One pin is wanted for the three heaviest joints of a glass carrier: boom pivot, head tilt and head swivel.

- Each joint is a fork of two 15 mm plates, 150 mm over their outer faces, with 40 mm holes finished in line. Two 40 mm bushes run between them, centred about 47 mm from the middle.
- Loads: 42 kN straight across at the boom; at the swivel, a couple of 3.1 kN m that tips the pin.
- The pin must not turn in the fork. A 6 mm lock plate is screwed to one outer face. Its opening is 51 mm round, narrowed to 41.3 mm between two flats.
- On the other face a 50 mm disc with an 11 mm hole keeps the pin in.
- Some of the bushes run without grease. Rain.
- 180 a year.

At the boom each plate takes 21 kN, about 20 mm from its bush. That bends the 40 mm pin to some 67 MPa. The swivel's couple gives about 76. Strength is ample; wear decides the material. I turn the pin from heat-treated 42CrMo4 and hard-chrome it, for a smooth face in the dry bushes that also resists rust.

The shank is 39.94 mm. Taking the clearance off the pin lets every fork keep a plain 40 mm hole.

The head is 50 mm across and 6 mm thick, level with the lock plate. Two milled flats, 41 mm apart, sit in the plate's opening and stop the pin from turning.

The shank is 150.5 mm long, half a millimetre more than the fork. The disc therefore clamps on the pin's end and does not squeeze the plates. An M10 thread, 24 mm deep, takes its screw.

CAD program (CadQuery, mm):

```python
"""Main pin."""

import cadquery as cq

SIDES = (1, -1)
END_PLAY = 0.5
PIN_PLAY = 0.06
MAIN_PIN = 40
LINK_PIN = 25
FORK_IN = 60
FORK_T = 15
FORK_OUT = FORK_IN + FORK_T
HEAD_D = {MAIN_PIN: 50, LINK_PIN: 32}
END_SCREW = {MAIN_PIN: 10, LINK_PIN: 8}
HEAD_T = 6
END_HOLE = 24
HEAD_FLATS = {MAIN_PIN: 41, LINK_PIN: 26}


d = MAIN_PIN
grip = 2 * FORK_OUT

r, head, end = (d - PIN_PLAY) / 2, HEAD_D[d] / 2, -grip - END_PLAY
part = (
    cq.Workplane("XZ")
    .polyline([
        (0, end), (r - 1, end), (r, end + 1), (r, 0),
        (head, 0), (head, HEAD_T - 1), (head - 1, HEAD_T), (0, HEAD_T),
    ])
    .close()
    .revolve(360, (0, 0, 0), (0, 1, 0))
)

end_hole = cq.Workplane("XY", origin=(0, 0, end)).circle(END_SCREW[d] / 2).extrude(END_HOLE)
part = part.cut(end_hole)

flat = HEAD_FLATS[d] / 2
for s in SIDES:
    part = part.cut(
        cq.Workplane("XY")
        .center(s * (flat + d) / 2, 0)
        .rect(d - flat, 2 * d)
        .extrude(HEAD_T)
    )

result = part
```
